A 75 kg bench-top tensile testing machine, 300 a year, needs a base that joins its feet, the posts under its bed and its mains units. From the middle between the feet, with y to the rear, M8 feet stand at x ±205, y ±132; posts with M8 threads at (±205, -92) and (±150, 144); and four M8 bench studs, which hold the machine against a 150 N push 1414 mm up, at x ±205, y -60 and 50. The reducer must come out downward through x -160 to -48, y -10 to 127; air must enter under the servo drive, which covers x -165 to 5, y -168 to 0; and the housing, 504 mm wide with its back at y 182, hangs four 20 × 3 mm lugs through the base, outer faces at x ±238 (y 94) and y 168 (x ±100), screwed from outside. A cast front cover stands on the base ahead of y -108, held by a 3.5 mm screw from below at (0, -218) and M4 screws from above at (±236, -125). The power supply takes four M3 screws from below, 62 mm apart in x and 74 mm in y, about (145, -115). M4 screws from above hold the terminal rail, 136 mm apart in x about (138.5, 10), the mains filter, 60 mm apart in y about (112, 108), and the drive's bracket, at x -178, y -144 and -24.

Feet, posts, studs and units all meet in one flat piece, so I cut it by laser from S235 plate, 508 × 415 × 6 mm, and drill threads and edge holes in a jig. It is powder coated.

Its 6 mm let the feet thread straight in and take the housing's screws, which run 16 mm in from the edge through 3.4 mm holes with 1.3 mm of steel above and below. A 3 mm sheet could not hold those holes. 

The push makes 150 N × 1.414 m = 212 N m. Tipping over the front feet, the rear studs work at 182 mm, so each sees 212 / (2 × 0.182) = 582 N, ignoring the machine's weight. Their holes are 11 mm, for closed nuts.

The reducer's opening is 116 × 140 mm and clears it by 1 to 2 mm a side. Eight air slots of 110 × 6 mm lie under the drive.

CAD program (build123d, mm):

```python
"""Floor plate."""

import math
from build123d import *

DECK_Z = 202
FLOOR_Z, FLOOR_T, FLOOR_BACK, FLOOR_CORNER = 22, 6, 184, 5
FLOOR_TOP = FLOOR_Z + FLOOR_T
FOOT_X = 205
FEET = [(x, y) for x in (-FOOT_X, FOOT_X) for y in (-132, 132)]
BENCH_NUTS, BENCH_HOLE = [(x, y) for x in (-FOOT_X, FOOT_X) for y in (-60, 50)], 11
HATCH_AT = (-104, 58)
HATCH = (116, 140)
HATCH_CORNER = 6
HATCH_HOLES = (128, 108)
DECK_T = 2
BED_T = 19.5
BED_TOP = DECK_Z - DECK_T
BED_Z = BED_TOP - BED_T
POSTS = [(-205, -92), (205, -92), (-150, 144), (150, 144)]
SEAM_Y = -108
AIR_SLOTS, AIR_SLOT = [(x, -84) for x in range(-150, -9, 20)], (110, 6)
FLANK_TAPER = 10
FLOOR_NOSE = (254, -231, 520, 42)
NOSE_SCREW = (0, -218)
SILL_SCREWS = [(-236, -125), (236, -125)]
WALL_X = 252
WALL_BACK = 182
WALL_FLANGE = 14
LUG_W = 20
LUG_Y = 94
LUG_X = 100
LUG_SLOT = 8
AMP_AT = (-165, -84, 52)
BRACKET_SCREWS = [(AMP_AT[0] - 13, AMP_AT[1] + y) for y in (-60, 60)]
SUPPLY_AT = (145, -115)
SUPPLY_HOLES = (74, 62)
RAIL_AT = (138.5, 10)
RAIL_HOLES = 136
FILTER_AT = (112, 108)
FILTER_HOLES = 60
BED_STUD = (-100, 144)
EARTH_STUDS = [(185, 156), (190, 76), (222, 156), BED_STUD]  # for the inlet, the earth terminals, the housing and the bed
ANCHOR_SCREW = -9.5
FLOOR_TIES = {"filter": (92, 60, 0), "drive feed": (68, -30, 180), "encoder": (20, 37, 0), "housing earth": (226, 90, 270)}
BED_TIES = {"column": (-82, 102, 0), "cell": (-40, 102, 0), "limits left": (-175, -2, 270), "limits middle": (-120, -25, 0), "limits right": (0, -25, 0), "signals": (101, -65, 90),
            "fan": (120, 100, 270), "stop": (175, -108, 270), "power": (150, -25, 90), "lights middle": (116, -20, 270), "lights front": (116, -108, 270)}
STAKE_SCREW = -13
STAKE_TIES = {"encoder post": (70.5, 46, 180), "signal post": (90, -102, 90), "motor post": (54, -64, 215)}
HIGH = (Align.CENTER, Align.CENTER, Align.MAX)
UP = (0, 0, 1)
LEFT = (-1, 0, 0)
RIGHT = (1, 0, 0)
BACK = (0, 1, 0)
CLEAR = {3: 3.4, 3.5: 3.9, 4: 4.5, 5: 5.5, 6: 6.6, 8: 9, 10: 11, 12: 13}  # ISO 273
WIDE_HOLE = 6.5  # for the cast front cover's 3.5 mm screw, under a wide washer; the casting can shift 1.5 each way


def facing(way, points, across=None):
    """Places at the points whose z looks the given way, out of the face that is drilled or screwed."""
    return [Plane(origin=p, x_dir=across, z_dir=way).location for p in points]


def level(points, z, way=UP):
    return facing(way, [(x, y, z) for x, y in points], RIGHT)


def circle_of(diameter, angles):
    return [(diameter / 2 * math.cos(math.radians(a)), diameter / 2 * math.sin(math.radians(a))) for a in angles]


def corners(x, y):
    return [(i * x / 2, j * y / 2) for i in (-1, 1) for j in (-1, 1)]


def shifted(points, x, y=0):
    return [(px + x, py + y) for px, py in points]


def block(x0, x1, y0, y1, z0, z1, mode=Mode.ADD):
    with Locations(((x0 + x1) / 2, (y0 + y1) / 2, (z0 + z1) / 2)):
        Box(abs(x1 - x0), abs(y1 - y0), abs(z1 - z0), mode=mode)


def drill(places, diameter, depth):
    with Locations(*places):
        Cylinder(diameter / 2, depth, align=HIGH, mode=Mode.SUBTRACT)


def nose(z, half, apex, bow, corner, inset=0):
    """The plan of the base in front of the seam: tapered flanks, round corners and a bowed front. When it is set in, it runs on past the seam."""
    half, apex, bow, corner = half - inset, apex + inset, bow - inset, corner - inset
    taper = math.radians(FLANK_TAPER)
    along, out, hub = Vector(-math.sin(taper), -math.cos(taper)), Vector(math.cos(taper), -math.sin(taper)), Vector(0, apex + bow)
    start = Vector(half, SEAM_Y) - out * corner - hub
    radial = start + along * (math.sqrt(start.dot(along) ** 2 - start.length**2 + (bow - corner) ** 2) - start.dot(along))
    centre, radial = hub + radial, radial.normalized()
    right = [Vector(half, SEAM_Y) - along * inset, centre + out * corner, centre + (out + radial).normalized() * corner, centre + radial * corner]
    left = [Vector(-p.X, p.Y) for p in right]
    with BuildSketch(Plane.XY.offset(z)) as plan:
        with BuildLine():
            Polyline(left[1], left[0], right[0], right[1])
            ThreePointArc(*right[1:])
            ThreePointArc(right[3], (0, apex), left[3])
            ThreePointArc(*left[:0:-1])
        make_face()
    return plan.sketch.face()


def lug_places(z, out=0):
    """Where the housing's four lugs bear on the floor plate, looking outward."""
    side, back = WALL_X - WALL_FLANGE + out, WALL_BACK - WALL_FLANGE + out
    return facing(LEFT, [(-side, LUG_Y, z)], UP) + facing(RIGHT, [(side, LUG_Y, z)], UP) + facing(BACK, [(-LUG_X, back, z), (LUG_X, back, z)], UP)


LUG_GRIP = FLOOR_NOSE[0] - WALL_X + WALL_FLANGE
SUPPLY_SCREWS = shifted(corners(*SUPPLY_HOLES[::-1]), *SUPPLY_AT)
RAIL_SCREWS = shifted(circle_of(RAIL_HOLES, (0, 180)), *RAIL_AT)
FILTER_SCREWS = shifted(circle_of(FILTER_HOLES, (90, 270)), *FILTER_AT)
ANCHORS = {name: Location((x, y, z), (0, 0, turn)) * Rot(flip, 0, 0) for ties, z, flip in ((FLOOR_TIES, FLOOR_TOP, 0), (BED_TIES, BED_Z, 180)) for name, (x, y, turn) in ties.items()}
FLOOR_ANCHOR_SCREWS, BED_ANCHOR_SCREWS = [[tuple((ANCHORS[name] * Pos(ANCHOR_SCREW, 0)).position)[:2] for name in ties] for ties in (FLOOR_TIES, BED_TIES)]
STAKES = {name: Location((x, y, FLOOR_TOP), (0, 0, turn)) for name, (x, y, turn) in STAKE_TIES.items()}
STAKE_SCREWS = [tuple((stake * Pos(STAKE_SCREW, 0)).position)[:2] for stake in STAKES.values()]
HATCH_SCREWS = shifted(corners(*HATCH_HOLES), *HATCH_AT)
FLOOR_THREADS = [(FEET, 8), (HATCH_SCREWS + SILL_SCREWS + BRACKET_SCREWS + RAIL_SCREWS + FILTER_SCREWS + FLOOR_ANCHOR_SCREWS + STAKE_SCREWS, 4), (EARTH_STUDS, 5)]

with BuildPart() as plate:
    extrude(nose(0, *FLOOR_NOSE), FLOOR_T, UP)
    block(-FLOOR_NOSE[0], FLOOR_NOSE[0], SEAM_Y, FLOOR_BACK, 0, FLOOR_T)
    fillet(plate.edges().filter_by(Axis.Z).group_by(Axis.Y)[-1], FLOOR_CORNER)
    with Locations(*lug_places(FLOOR_T / 2)):
        Box(FLOOR_T, LUG_W + 1, LUG_SLOT, align=HIGH, mode=Mode.SUBTRACT)
    with BuildSketch():
        with Locations(*AIR_SLOTS):
            SlotOverall(*AIR_SLOT, rotation=90)
        with Locations(HATCH_AT):
            RectangleRounded(*HATCH, HATCH_CORNER)
    extrude(amount=FLOOR_T, mode=Mode.SUBTRACT)
    drill(lug_places(FLOOR_T / 2, LUG_GRIP), CLEAR[3], LUG_GRIP)
    for points, diameter in ((POSTS, CLEAR[8]), (SUPPLY_SCREWS, CLEAR[3]), ([NOSE_SCREW], WIDE_HOLE), (BENCH_NUTS, BENCH_HOLE), *FLOOR_THREADS):
        drill(level(points, FLOOR_T), diameter, FLOOR_T)

result = plate.part
```
